Design the piece that fixes a link to the end of an 8 mm joint shaft. Measure from the link's back face, where this piece sits, towards the bearing.

The link is 4 mm thick, with a reamed 11 mm hole and four M3 threads on an 18 mm circle. The first bearing's inner ring, 8 mm bore and 11.5 mm outside, lies at 6 mm and must be clamped from this side. Around it is a fixed lip with a 16.5 mm opening. The shaft is turned to 7.98 mm where this piece slides on, and ends 7.5 mm behind the link, with an M4 thread in its end for a screw with a 12 mm washer, and a flat on its side from 1.5 mm behind the link to its end. A rare overload tilts the link with 18 N m. The joint turns freely, so little torque passes. 25 a year, indoors.

Tilt is what loads this part, so the link needs a broad, square seat. I give it a flange 24 mm across and 8 mm thick. Prying about the flange's edge, 18 N m puts about 450 N on each of the two far screws, which M3 carries.

A 10.96 mm pilot centres the link in its reamed hole. It runs on 6 mm, through the link and the gap, and its end bears on the bearing's inner ring without touching the lip. The flange stands 0.5 mm past the shaft's end, so the end screw pulls on the hub and clamps the ring before it can bottom on the shaft.

A radial M3 set screw, 4 mm behind the link, meets the shaft's flat and fixes the angle. It lies midway between two of the screw holes. Pilot, seating face and bore are turned in one chucking from 6061-T6, which keeps them square. The hub is then drilled and anodised black.

The part in CadQuery (millimetres):

```python
"""Hub. Its pilot passes through the link and clamps the first bearing's inner ring.
z runs towards the bearing; the link's back face, where the flange sits, lies at z = -14."""

import cadquery as cq

LINK_T = 4
M3_CLEAR = 3.4
GAP = 6  # between the two links of a joint
NOSE_L = 9
BEARING_BORE = 8
BEARING_W = 6
LIP_T = 1
COLLAR_L = 8
BEARING_Z = (LIP_T - NOSE_L, LIP_T - NOSE_L + BEARING_W + COLLAR_L)
LEAD = 0.4  # chamfers
HUB_Z = -(2 * LINK_T + GAP)  # the hub lies behind the next link
HUB_D, HUB_L, HUB_PCD = 24, 8, 18
HUB_PILOT_D = 11
HUB_PILOT_PLAY = 0.04
HUB_GRUB_Z = HUB_Z - HUB_L / 2

bore, pilot, flange = BEARING_BORE / 2, (HUB_PILOT_D - HUB_PILOT_PLAY) / 2, HUB_D / 2
tip, end = BEARING_Z[0], HUB_Z - HUB_L

hub = (
    cq.Workplane("XZ")
    .polyline([
        (bore, end), (flange - LEAD, end), (flange, end + LEAD), (flange, HUB_Z), (pilot, HUB_Z),
        (pilot, tip - LEAD), (pilot - LEAD, tip), (bore + LEAD, tip), (bore, tip - LEAD),
    ])
    .close()
    .revolve(360, (0, 0), (0, 1))
)

screw_holes = (
    cq.Workplane("XY", origin=(0, 0, end))
    .polarArray(HUB_PCD / 2, 45, 360, 4)
    .circle(M3_CLEAR / 2)
    .extrude(HUB_L)
)
grub = cq.Workplane("ZX", origin=(0, 0, HUB_GRUB_Z)).circle(3 / 2).extrude(HUB_D)  # M3 set screw

result = hub.cut(screw_holes).cut(grub)
```
